A folding drone arm must not slam down when its latch is opened. Its hinge has a tongue between the cheeks of a fork, and this part rubs on each side of the tongue.

From the hinge pin's axis: the tongue's round faces are 21 mm across and lie 8 mm either side of the middle. A bush 10.05 mm across stands 1.2 mm out of each face. On one side the fork's cheek is at 10 mm; on the other a loose steel plate follows. The fork's floor is 11.5 mm from the axis, toward the aircraft. Its roof is 13.5 mm above the axis, with 3 mm corner radii.

Springs press the stack with 3100 N. Each side must give 7.5 N m, and the part must stay still in the fork while the tongue turns through 90°. Rain and ash get in. 2400 a year.

The plate is phenolic laminate, 2 mm thick, which fills the space between tongue and cheek. The bush ends 0.8 mm short of its far side, so the plate can wear before the bush touches anything.

On the 21 mm face, less a 10.3 mm bore, 3100 N gives about 12 MPa. The mean friction radius is 8.1 mm, so 7.5 N m needs a friction coefficient of 0.30, to be confirmed on a test hinge.

One end is round and the other square. The square end stops 0.1 mm short of the fork's floor, and its corners catch there before the plate can turn. At 21 mm wide, the plate ends just where the roof's corner radii begin.

The outline is flat and has only outside corners, so it is routed from sheet. A laser would char the resin at the edges and give off harmful fumes. It can be fitted either face out.

The model, in CadQuery:

```python
"""Friction plate."""

import cadquery as cq

KNUCKLE_ROOM = 11.5
PAD_D = 21
BUSH_D = 10
FRICTION_T = 2

bore = BUSH_D + 0.3

result = (
    cq.Workplane("XY")
    .moveTo(0, -PAD_D / 2)
    .threePointArc((PAD_D / 2, 0), (0, PAD_D / 2))
    .hLineTo(-(KNUCKLE_ROOM - 0.1))
    .vLineTo(-PAD_D / 2)
    .close()
    .moveTo(0, 0)
    .circle(bore / 2)
    .extrude(FRICTION_T)
)
```
